A toy robot of up to 360 g walks by rolling one foot while the other holds. Each foot has two of these wheels fixed on a 2 mm steel axle, 11.5 mm above a smooth indoor floor. That makes four per toy and 1.2 million a year. All four should be alike.

Distances are from the foot's mid-plane. The heel ends at 8.1 mm and the boot's side begins at 12.7 mm; the wheel turns between them. The boot's axle bearing, a boss 5 mm across, reaches in to 10.3 mm. Nearer the axle there is room inward to 5.2 mm.

A gravity pawl, lying from 5.4 to 8.1 mm, must be able to lock the wheel in one direction. Its pivot eye leaves a radius of 4.2 mm round the axle. The foot may roll back at most 5 mm before it locks.

In the worst case the whole weight, 3.5 N, stands on one foot and the pawl holds about 12 N mm.

Pressing onto steel and clicking under a pawl call for a springy, slippery plastic. Acetal does both and moulds accurately.

The tread is 4 mm wide, from 8.4 to 12.4 mm, so 0.3 mm remains on each side. Its 56 shallow ribs bite only on a rug; on a smooth floor they add no grip. The held foot needs little there, as it resists only the rolling foot's drag: about 0.3 × 1 / 11.5 = 0.03 of that foot's load, against a friction of about 0.2 under an acetal tread. A recess in the outer face takes the boot's bearing boss with 0.4 mm to spare. It leaves a 1.5 mm web and a rim about 2 mm thick, which moulds quickly without sinks.

The ratchet is part of the wheel: a hub 3 mm long and 3.7 mm in radius, with 18 teeth 0.7 mm deep. One tooth is 2π × 11.5 / 18 = 4.0 mm of rolling, inside the 5 mm allowed. The pawl's 12 N mm puts only about 3.6 N on a tooth.

The hub also lengthens the bore to 4.5 mm, so the press fit holds the wheel square. The bore is 1.99 mm for a knurled axle. Every wheel has the ratchet, though only one in each foot uses it, so one mould makes all four.

The part in CadQuery (millimetres):

```python
"""Heel wheel. y runs outward along the axle from the tread's inner face, 8.4 mm from the foot's mid-plane; the hub reaches back to y = -3."""

import math
import cadquery as cq

WHEEL_R = 11.5
WHEEL_W = 4
WHEEL_RIBS = 56
AXLE_D = 2
RATCHET_R, RATCHET_DEPTH, RATCHET_TEETH, RATCHET_W = 3.7, 0.7, 18, 3  # on each wheel's hub
KNURLED = 0.01


def slope(degrees):
    return math.tan(math.radians(degrees))


def polar(radius, degrees):
    return radius * math.cos(math.radians(degrees)), radius * math.sin(math.radians(degrees))


def turned(profile):
    """A profile of (radius, y) revolved about y."""
    return cq.Workplane("XY").polyline(profile).close().revolve(360, (0, 0), (0, 1))


def ribbed(radius, ribs, depth):
    """The outline of a knurled rim."""
    return [polar(radius - depth * (k % 2), 90 + 180 * k / ribs) for k in range(2 * ribs)]


def bore(d, y0, y1, lead=0.25):
    """A through hole on the y axis with a lead-in at each end."""
    r = d / 2
    return turned([(0, y0 - 0.1), (r + lead + 0.1, y0 - 0.1), (r, y0 + lead), (r, y1 - lead), (r + lead + 0.1, y1 + 0.1), (0, y1 + 0.1)])


def ratchet_tooth(k):
    """Tip and root of the kth steep face; the first stands on top and looks toward -x."""
    return [polar(r, 90 + 360 * k / RATCHET_TEETH) for r in (RATCHET_R, RATCHET_R - RATCHET_DEPTH)]


tread = cq.Workplane("XZ").polyline(ribbed(WHEEL_R, WHEEL_RIBS, 0.35)).close().extrude(-WHEEL_W)

recess_r, recess_y0, recess_y1 = WHEEL_R - 2, 1.5, WHEEL_W + 1
recess = turned([
    (0, recess_y0),
    (recess_r, recess_y0),
    (recess_r + (recess_y1 - recess_y0) * slope(2), recess_y1),
    (0, recess_y1),
])

ratchet = (
    cq.Workplane("XZ")
    .polyline([p for k in range(RATCHET_TEETH) for p in ratchet_tooth(k)])
    .close()
    .extrude(RATCHET_W)
)

wheel = tread.cut(recess).union(ratchet).cut(bore(AXLE_D - KNURLED, -RATCHET_W, 1.5))

result = wheel
```
